- Job: carries the pan servo below and the pan bearing above, in a small camera mount.
- Datum: pan axis at (0, 0), x forward.
- Servo: 45.2 x 24.7 mm, hung from the underside, from x = −10.1 to 35.1. Pilot holes for 2 mm self-tapping screws lie at (8.3, ±10.25) and (29, ±10.25). A pad 14 mm wide and 1.2 mm high stands above its mounting face from x = 0 to 34. Its 19.2 mm output disc rises through the plate and turns.
- Bearing: a flat steel washer, 26 mm bore, 42 mm outside, lies on top, centred on the axis. Nothing may stand above its seat.
- Pillars: four, 5 mm across, M3, under the plate at (±17, ±17).
- Load: 58 N steady bearing load; 2.94 N m of pan torque; a 30 N sideways knock 127 mm up.
- 2,000 a year, dry rooms.

Servo and bearing share one flat plate, so it is laser cut from 1.5 mm 5052-H32, tumbled and anodised. The sheet is thicker than the servo's 1.2 mm pad. The pad sits in a window 14.6 mm wide and stays 0.3 mm below the bearing's seat. The window's round end, 20.2 mm across, clears the turning disc by 0.5 mm all round.

The two servo screws at x = 8.3 lie partly under the bearing washer. Their holes are drilled and countersunk to 4.6 mm, so the largest 4.4 mm head sits 0.1 mm below the seat. The front pair lies outside the washer and takes ordinary pan heads in 2.2 mm holes.

M3 socket heads on the pillars, 5.5 mm across, end 21.3 mm from the axis. That is 0.3 mm outside the washer, so they fit without being sunk.

A second pair of servo holes at x = 32.75 and two M3 holes in front are spare.

CAD program (CadQuery, mm):

```python
"""Servo plate."""

import cadquery as cq

SHEET = 1.5
CLEAR_M2 = 2.2
CLEAR_M3 = 3.4
SINK_M2 = 4.4
SINK_BORE, SINK_UNDER = 2.5, 0.1  # the hole under such an M2 head, and how far the largest head lies below the bearing's seat


def corners(x, y):
    return [(sx * x, sy * y) for sx, sy in ((1, 1), (-1, 1), (-1, -1), (1, -1))]


PILLARS = corners(17, 17)
SERVO_HOLE_Y, SERVO_NEAR, SERVO_FAR_TOP, SERVO_FAR_BACK = 10.25, 8.3, 29, 32.75
LABEL_PAD_W = 14
DISC_D = 19.2
PLATE_HALF = [(37.3, 0), (37.3, 1.4, 1.3), (42, 1.4, 0.5), (42, 10, 0.8), (37.3, 10, 1.2), (37.3, 12.6, 1.2), (39.4, 12.6, 0.5), (39.4, 14, 0.5), (32.8, 20.6, 3),
              (-20.7, 20.6, 3.5), (-20.7, 12.6, 0.4), (-18.8, 12.6, 1.2), (-18.8, 10, 1.2), (-20.7, 10, 0.4), (-20.7, 0)]
PLATE_SPARE = [(31.3, 17), (31.3, -17)]
WINDOW_END, WINDOW_W, WINDOW_D = 35.6, LABEL_PAD_W + 0.6, DISC_D + 1  # its round end under the bearing


def outline(points):
    """A sheet through corners (u, v), or (u, v, radius) where they are rounded."""
    sheet = cq.Workplane("XY").polyline([p[:2] for p in points]).close().extrude(SHEET)
    for u, v, radius in (p for p in points if len(p) > 2):
        sheet = sheet.edges(cq.selectors.NearestToPointSelector((u, v, SHEET / 2))).fillet(radius)
    return sheet


def servo_holes(*along):
    return [(x, s * SERVO_HOLE_Y) for x in along for s in (1, -1)]


window = (
    cq.Workplane("XY")
    .center(WINDOW_END / 2, 0)
    .rect(WINDOW_END, WINDOW_W)
    .extrude(SHEET)
    .edges("|Z")
    .fillet(0.8)
    .union(cq.Workplane("XY").circle(WINDOW_D / 2).extrude(SHEET))
)

plate = (
    outline(PLATE_HALF)
    .mirror("XZ", union=True)
    .cut(window)
    .faces(">Z")
    .workplane(origin=(0, 0, 0))
    .pushPoints(PILLARS + PLATE_SPARE)
    .hole(CLEAR_M3)
    .pushPoints(servo_holes(SERVO_FAR_TOP, SERVO_FAR_BACK))
    .hole(CLEAR_M2)
    .pushPoints(servo_holes(SERVO_NEAR))
    .cskHole(SINK_BORE, SINK_M2 + 2 * SINK_UNDER, 90)  # under the bearing
)

result = plate
```
